A rubber flap covers each floor inlet of a pool robot so that dirt stays in when the pump stops; this part holds the flap's fixed edge. The zero point is midway between two holes in the inlet's ledge, which are cored for 2.9 mm screws and lie 17 mm to each side. The ledge is flat for 6 mm to front and back of that line; at one of those edges the flap folds down and must bend freely. The flap is 64 mm wide and 1.5 mm thick, with 5.6 mm holes over the screw holes. Suction pulls on it with no more than 9 N, and it has to stay put without being cut or crushed. Pool water, 100,000 a year.

Tightened straight onto soft rubber, a screw has no definite stop: one flap ends up crushed and the next one loose. So the strip has two spacers, 5.4 mm across and 1.2 mm high, which pass through the flap's holes and land on the ledge. The 1.5 mm rubber is then squeezed by a fifth, whoever holds the screwdriver.

The strip is 62 mm long, 9 mm wide and 2 mm thick. Its edge stops 1.5 mm short of the fold, which leaves the flap free to bend there. Between the screws the strip may bow a little; there it only has to keep the flap from lifting against 9 N. Moulded ABS is enough for that and doesn't corrode, and a flat part with short spacers needs only a plain two-plate tool.

The model, in build123d:

```python
"""Flap strip. Its underside lies at z = 0, 1.2 mm above the ledge on which the spacers stand."""

import math
from build123d import *

THIN = 2.0
DRAFT = 1.0
INLET_HALF = 31
INLET_SCREW = (17, 104)
FLAP_SQUEEZED = 1.2
SPACER_D = 5.4
BOTH = (1, -1)
CUT = Mode.SUBTRACT


def lean(height, angle=DRAFT):
    return height * math.tan(math.radians(angle))


def spun(profile, at=(0, 0, 0)):
    """A round solid about Z from its (radius, height) corners."""
    face = Face(Wire.make_polygon([(r, 0, z) for r, z in profile]))
    return Solid.revolve(face, 360, Axis.Z).translate(at)


def sleeve(d, bore, z0, z1, at=(0, 0), draft=DRAFT):
    """A tube that thins from z0 toward z1."""
    t = lean(abs(z1 - z0), draft)
    return spun([(bore / 2, z0), (d / 2, z0), (d / 2 - t, z1), (bore / 2 + t, z1)], (*at, 0))


with BuildPart() as p:
    with BuildSketch():
        RectangleRounded(2 * INLET_HALF, 9, 1.5)
        with GridLocations(2 * INLET_SCREW[0], 0, 2, 1):
            Circle(1.6, mode=CUT)
    extrude(amount=THIN)
    add([sleeve(SPACER_D, 3.2, 0, -FLAP_SQUEEZED, (i * INLET_SCREW[0], 0), 0) for i in BOTH])  # the screws clamp through these

result = p.part
```
